Design the lid over one filter basket of a robotic pool cleaner, opened by hand without tools and left in chlorinated water and sun; 40,000 are needed a year. Measured from the middle of the robot's top, it fills an opening that runs from a fixed strip at x = 42 mm (49.5 mm within 35 mm of the centre line, slanting back to 42 mm at 45 mm from it) to an edge at 156 mm, which bows back to 150 mm at 77 mm from the centre line, and 105.7 mm to each side, with the outer corners cut off where x + y reaches 227 mm; its top follows a dome of 3,000 mm radius, and it turns by at least 101°, so that the basket, which begins 60.5 mm out, lifts out past it, about 3.25 mm holes in the strip's rails, 62 mm out, 10.5 mm down and 105.3 to 108.3 mm to each side. Under the strip its rear edge has room to swing within 22.2 mm of that axis, or 16 mm within 34 mm of the centre line. Shut, it rests on a ledge 2.55 mm below the dome, which reaches 3.5 mm into the opening from 84 mm out, but not within 30 mm of the centre line. It locks under the opening's 3 mm thick outer rim, holds back a full basket of 26 N if the robot is turned over, and hangs no lower than 25 mm below the dome's top, where the basket's lid begins. Two things on that lid stand higher: a fin 104 mm out, 45 mm to each side and up to 4.8 mm below the dome's top, which bears on the hatch if the robot is turned over, and a pair of catches 93 to 107 mm out, 90 to 99 mm to each side and up to 8.5 mm below it.

The hatch has to hinge, close flush and lock, and one ASA moulding can do all three. ASA stands sun and pool water.

- The skin is 2.5 mm thick, with two ribs across its width.
- Two 4 mm lugs stand just inside the strip's rails. Their 2.95 mm holes grip 3 mm grooved pins, which turn in the rails.
- The edge behind the hinge dips under the strip as the hatch opens.
- The latch is an S-shaped spring about 40 mm wide, moulded on, with a finger bar on top. Its upright is about 1.2 mm thick, so a finger can bend it. A 16 mm barb reaches 1 mm under the rim.
- Turned over, 26 N at 42 mm from the hinge puts 11.5 N on the barb, 95 mm out. That bends the upright with about 10 MPa.

The mould's parting follows the spring, whose ends lean 3.5° so that the halves slide shut. Two slides form the hinge holes.

CAD program (CadQuery, mm):

```python
"""Hatch. The middle of the robot's top lies at x = 0, y = 0, z = 206.5 (CROWN)."""

import math
import cadquery as cq

SHUT_OFF = 3.5  # the lean of an edge along which a mould's halves slide shut
BOW = 6
CROWN, CROWN_R = 206.5, 3000
SKIN = 2.5
HATCH_END, HATCH_SIDE, HATCH_CORNER = 157.5, 105, 226
STRIP, STRIP_MID, JOG, SEAM = 42, 49.5, (35, 45), 0.5
HINGE_X = 62
HINGE_Z = 196
LATCH_HALF = 22
BARB_HALF = 8


def tan(degrees):
    return math.tan(math.radians(degrees))


def drafted(x0, x1, y0, y1, root, tip, draft):
    """A prism that has the outline at its root and narrows toward its tip."""
    by = abs(tip - root) * tan(draft)
    return (
        cq.Workplane("XY", origin=((x0 + x1) / 2, (y0 + y1) / 2, root))
        .rect(x1 - x0, y1 - y0)
        .workplane(offset=tip - root)
        .rect(x1 - x0 - 2 * by, y1 - y0 - 2 * by)
        .loft(ruled=True)
    )


def dome(below=0):
    """All that lies under the crown of the top, or under a surface so much lower."""
    r = CROWN_R - below
    top, middle, rim = [
        (r * math.sin(math.radians(a)), CROWN - CROWN_R + r * math.cos(math.radians(a)))
        for a in (0, 3, 6)
    ]
    return (
        cq.Workplane("XZ")
        .moveTo(*top)
        .threePointArc(middle, rim)
        .lineTo(rim[0], 100)
        .lineTo(0, 100)
        .close()
        .revolve(360, (0, 0), (0, 1))
    )


def hatch_plan():
    """The corners of the outline, each with its fillet radius."""
    y = (HATCH_CORNER - HATCH_END) / (1 - tan(BOW))
    back, mid = STRIP + SEAM, STRIP_MID + SEAM + 0.1
    half = [
        (HATCH_END, 0, 380),
        (HATCH_CORNER - y, y, 30),
        (HATCH_CORNER - HATCH_SIDE, HATCH_SIDE, 26),
        (back, HATCH_SIDE, 1),
        (back, JOG[1], 4),
        (mid, JOG[0], 4),
    ]
    return half + [(x, -y, r) for x, y, r in half[:0:-1]]


def latch_lines():
    """An S-shaped spring with a finger bar on top: its upper and its lower line."""
    upper = [(143.6, 201), (143.9, 184.2), (147.4, 184.2), (147.8, 204.3), (155.2, 204.3), (155.8, 194.5)]
    lower = [(141.6, 201), (142.1, 182.4), (148.6, 182.4), (149.1, 202.3), (153.7, 202.3), (154, 194.5)]
    return upper, lower


# the plate, with its corners rounded, under the crown
plan = hatch_plan()
hatch = (
    cq.Workplane("XY", origin=(0, 0, 190))
    .polyline([(x, y) for x, y, r in plan])
    .close()
    .extrude(20)
)
for x, y, r in plan:
    hatch = hatch.edges(cq.selectors.NearestToPointSelector((x, y, 200))).fillet(r)
hatch = hatch.intersect(dome())

# hollow below the skin, around the ribs and the hinge lugs
hollow = dome(SKIN)
for x in (85, 122):
    hollow = hollow.cut(drafted(x - 0.9, x + 0.9, -80, 80, 205, 197, 1))

lug = [
    (HINGE_X - 4.4, HINGE_Z - 4.2),
    (HINGE_X + 4.4, HINGE_Z - 4.2),
    (HINGE_X + 7, 203.2),
    (HINGE_X - 6, 203.2),
]
for y in (-102.5, 102.5):
    hollow = hollow.cut(
        cq.Workplane("XZ", origin=(0, y + 2, 0))
        .polyline(lug)
        .close()
        .extrude(4)
        .edges("|Y")
        .edges("<Z")
        .fillet(3.8)
        .intersect(drafted(40, 90, y - 2, y + 2, 204, 190, 0.6))
    )
hatch = hatch.cut(hollow)

# the gap around the latch
gap = (
    cq.Workplane("XY", origin=(0, 0, 190))
    .polyline([
        (143.6, -LATCH_HALF - 1.5),
        (162, -LATCH_HALF - 6),
        (162, LATCH_HALF + 6),
        (143.6, LATCH_HALF + 1.5),
    ])
    .close()
    .extrude(20)
    .edges("|Z")
    .edges("<X")
    .fillet(3)
)
hatch = hatch.cut(gap)

# the latch and its barb
upper, lower = latch_lines()
latch = (
    cq.Workplane("XZ")
    .polyline(lower + upper[::-1])
    .close()
    .extrude(LATCH_HALF, both=True)
    .intersect(drafted(130, 175, 1 - LATCH_HALF, LATCH_HALF - 1, 206, 175, SHUT_OFF))
)
barb_root = BARB_HALF + (198 - 190) * tan(SHUT_OFF)
barb = (
    cq.Workplane("XZ")
    .polyline([(155, 194.5), (155.8, 194.5), (157.1, 197.7), (157.1, 198.8), (155, 198.8)])
    .close()
    .extrude(LATCH_HALF, both=True)
    .intersect(drafted(150, 171, -barb_root, barb_root, 190, 200, SHUT_OFF))
)
hatch = hatch.union(latch).union(barb)

# the hinge pin's hole
pin = cq.Workplane("XZ", origin=(HINGE_X, 0, HINGE_Z)).circle(2.95 / 2).extrude(110, both=True)
hatch = hatch.cut(pin)

result = hatch
```
